Someone parks our wrapping machine by hand with a tiller, and I need its main member. Sizes are in the tiller's own plane, from its pivot: x toward the machine, z up.

At the foot it stands between two cheek plates 30 apart, which hold it up to 67 from the pivot; there it leans 16° away from the machine. At the top it enters the control head, through a 30.2 square opening at about (284, 787), pointing 29° above level toward the machine. In between it has to pass round the machine's cover, which fills an arc of 560 radius about (576, 240).

A 6 mm cable enters from the machine's side, 44 up from the pivot, through a grommet for a 16 hole. An M4 clip inside grips it 78 up, on the right wall. Someone may lean 500 N sideways on the grip, at (290, 785).

The sideways lean decides the section. At the clip's hole, 500 N bends the tube over about 600 mm and twists it over about 500. In a 30 mm square tube with 2 mm walls that is roughly 175 MPa of bending and 80 of shear, together about 220 MPa. Plain S235 would have almost nothing left, so I take S355 and keep the light wall.

Thirty millimetres fills the gap between the cheeks and slides into the head.

The tube is rolled to one radius of 620 through 77°. Its inner face then runs at 605 from the arc's centre, well clear of the cover. The straight foot runs from 26 to 72 above the pivot, so the cheeks hold flat walls, and a 30 mm straight end enters the head.

The 16 mm cable hole lies where the cheeks support the tube, so it weakens nothing that bends. Only the 4.5 mm clip hole sits above them. Both are drilled from outside after rolling.

The part in OpenSCAD (millimetres):

```openscad
// Tiller tube, drawn from the pivot: x toward the machine, y up (the brief's z), z to the machine's left.

$fn = 96;

CLEAR_M4 = 4.5;
TUBE = 30;
TUBE_WALL = 2;
TUBE_R = 4;
TILLER_LEAN = 16;
TILLER_FOOT = [26, 72];
TILLER_R = 620;
TILLER_ARC = 77;
TILLER_END = 30;
TILLER_CABLE = 44;  // the cable hole's place along the tube
TILLER_HOLE = 16;  // and its size
TUBE_CLIP = [78, 4];
eps = 0.01;

module rounded_square(size, radius) {
    offset(r = radius, $fn = 64)
        square(size - 2 * radius, center = true);
}

module square_tube(size, wall, radius) {
    difference() {
        rounded_square(size, radius);
        rounded_square(size - 2 * wall, radius - wall);
    }
}

// A straight length of tube along +y
module straight(length) {
    rotate([-90, 0, 0])
        linear_extrude(height = length)
            square_tube(TUBE, TUBE_WALL, TUBE_R);
}

module tube() {
    translate([0, TILLER_FOOT[0], 0])
        straight(TILLER_FOOT[1] - TILLER_FOOT[0] + eps);

    translate([TILLER_R, TILLER_FOOT[1], 0]) {
        rotate([0, 0, 180 - TILLER_ARC])
            rotate_extrude(angle = TILLER_ARC, $fn = 720)
                translate([TILLER_R, 0])
                    square_tube(TUBE, TUBE_WALL, TUBE_R);

        rotate([0, 0, -TILLER_ARC])
            translate([-TILLER_R, -eps, 0])
                straight(TILLER_END + eps);
    }
}

// x across the tube, y along its foot
rotate([0, 0, TILLER_LEAN])
    difference() {
        tube();

        // cable entry
        translate([TUBE / 2 - TUBE_WALL - 1, TILLER_CABLE, 0])
            rotate([0, 90, 0])
                cylinder(d = TILLER_HOLE, h = TUBE_WALL + 1 + eps);

        // clip hole, through the right wall
        translate([TUBE_CLIP[1], TUBE_CLIP[0], -TUBE / 2 - eps])
            cylinder(d = CLEAR_M4, h = TUBE_WALL + 2 * eps);
    }
```
